- Slides up and down 120 mm in an underwater seed planter, carrying the nozzle and its drive.
- Datum: nozzle axis at the mouth of its socket; x to the bow, z up.
- Guides: two fixed 10 mm stainless rods at y = ±26.
- Nozzle: 11.9 mm shank, 14 mm long, entering from below, with a face O-ring on top. A groove 5.2 mm wide and 10.1 mm in diameter is centred at z = 6. The tip is at z = -191. A fixed bush guides the nozzle, from z = -12 to -45 with the carriage at its lowest.
- Fixed rack: back face at x = 12.5, 10 mm wide, pitch line at x = 23.
- Servo stand: plate 10 mm thick, centred on y = 15, with M4 threads in its end at z = 6 and 24. It pulls the carriage along the rack with 90 N rated.
- Slurry: a coupling with an M10 x 1 thread, 10 mm long, enters from aft. Passages at least 5 mm clear.
- Loads at the nozzle tip: 50 N up, 100 N sideways.
- Room: 38 mm to either side and 23 mm aft; with bearings, 42 mm high.
- Salt water and silt. 20 a year.

The drive pulls 23 mm beside the push, so the carriage tilts and its guides rub. At its lowest it is guided over 45 + 39 = 84 mm, from the foot of the nozzle's bush to the top of the bearings. With a friction of 0.3, the drive then needs 50 / (1 - 0.6 x 23/84) = 60 N of its 90. Once silt has worn the bush wide, the bearings guide alone: 42 mm long, they ask 50 / (1 - 0.6 x 23/42) = 75 N of the drive. With 26 mm it would need 107 N, more than the drive's rating. The block is therefore 36 mm high, and flanged sleeves pressed into its 14 mm bores use the rest of the height.

It is milled from acetal, which does not corrode and forms no cell with the stainless rods and nozzle. Both sleeve bores are reamed in one set-up, so they are parallel.

The block reaches 11 mm ahead of the nozzle, 1.5 mm short of the rack, and 19 mm aft, where the hose thread needs depth. From there a 6 mm passage turns down into the nozzle's socket.

A set screw from aft stands in the nozzle's groove, so the nozzle cannot drop even if the plastic creeps. A groove 1.5 mm deep in the bow face keeps the servo stand square, and its two screws pass right through the block.

The part in FreeCAD (millimetres):

```python
"""Carriage. Slides on the rods, carries the servo's stand in its groove, and leads the slurry from the hose's coupling down into the nozzle."""

from math import radians, tan
import FreeCAD as App
import Part
from FreeCAD import Vector

CLEAR = {2.5: 2.9, 3: 3.4, 4: 4.5, 5: 5.5, 8: 8.5}
NOZZLE_BORE = 6
SOCKET_D = 11.95
SOCKET_L = 14
ROD_YS = (-26, 26)
SLEEVE_SEAT = 14
CARRIAGE_X, CARRIAGE_W, CARRIAGE_H, CARRIAGE_R = (-19, 11), 72, 36, 4
BARB_Z, PORT_THREAD, PORT_TAP = 20, (10, 1), 11.5
SET_SCREW = 5
SET_SCREW_Z = 6
GEAR_W = 10
PINION_RISE = 15
HORN_SEAT = 1
SERVO_EAR_Z = -10
HORN_Z = (2, 6)
SERVO_Y = GEAR_W / 2 - HORN_SEAT + HORN_Z[1]
STAND_T = -SERVO_EAR_Z
STAND_GROOVE = 1.5
STAND_GROOVE_W = 10.1
STAND_SCREWS = (-9, 9)
STAND_Y = SERVO_Y + STAND_T / 2
UP = Vector(0, 0, 1)
FORWARD = Vector(1, 0, 0)


def bore(d, depth, start, direction):
    return Part.makeCylinder(d / 2, depth, start, direction)


def drilled(d, depth, start, direction):
    """A blind hole that ends in the point of a 118 degree drill."""
    point = Part.makeCone(d / 2, 0, d / 2 / tan(radians(59)), start + direction * depth, direction)
    return bore(d, depth, start, direction).fuse(point)


def core_depth(depth, pitch):
    return depth + 3 * pitch


def tapped(d, depth, pitch, start, direction):
    core = drilled(d - pitch, core_depth(depth, pitch), start, direction)
    return bore(d, depth, start, direction).fuse(core)


RODS = [(0, y) for y in ROD_YS]

aft, bow = CARRIAGE_X
d, pitch = PORT_THREAD

part = Part.makeBox(bow - aft, CARRIAGE_W, CARRIAGE_H, Vector(aft, -CARRIAGE_W / 2, 0))
part = part.makeFillet(CARRIAGE_R, [e for e in part.Edges if e.BoundBox.ZLength > CARRIAGE_H / 2])

groove = Part.makeBox(2 * STAND_GROOVE, STAND_GROOVE_W, CARRIAGE_H,
                      Vector(bow - STAND_GROOVE, STAND_Y - STAND_GROOVE_W / 2, 0))
part = part.cut(groove)

for x, y in RODS:
    part = part.cut(bore(SLEEVE_SEAT, CARRIAGE_H, Vector(x, y, 0), UP))

part = part.cut(bore(SOCKET_D, SOCKET_L, Vector(0, 0, 0), UP))
part = part.cut(drilled(NOZZLE_BORE, BARB_Z + 2, Vector(0, 0, 0), UP))

port = Vector(aft, 0, BARB_Z)
part = part.cut(tapped(d, PORT_TAP, pitch, port, FORWARD))
part = part.cut(drilled(NOZZLE_BORE, -aft, port, FORWARD))

part = part.cut(bore(SET_SCREW, -aft, Vector(aft, 0, SET_SCREW_Z), FORWARD))

for z in STAND_SCREWS:
    part = part.cut(bore(CLEAR[4], bow - aft, Vector(aft, STAND_Y, PINION_RISE + z), FORWARD))

result = part.removeSplitter()
Part.show(result)
```
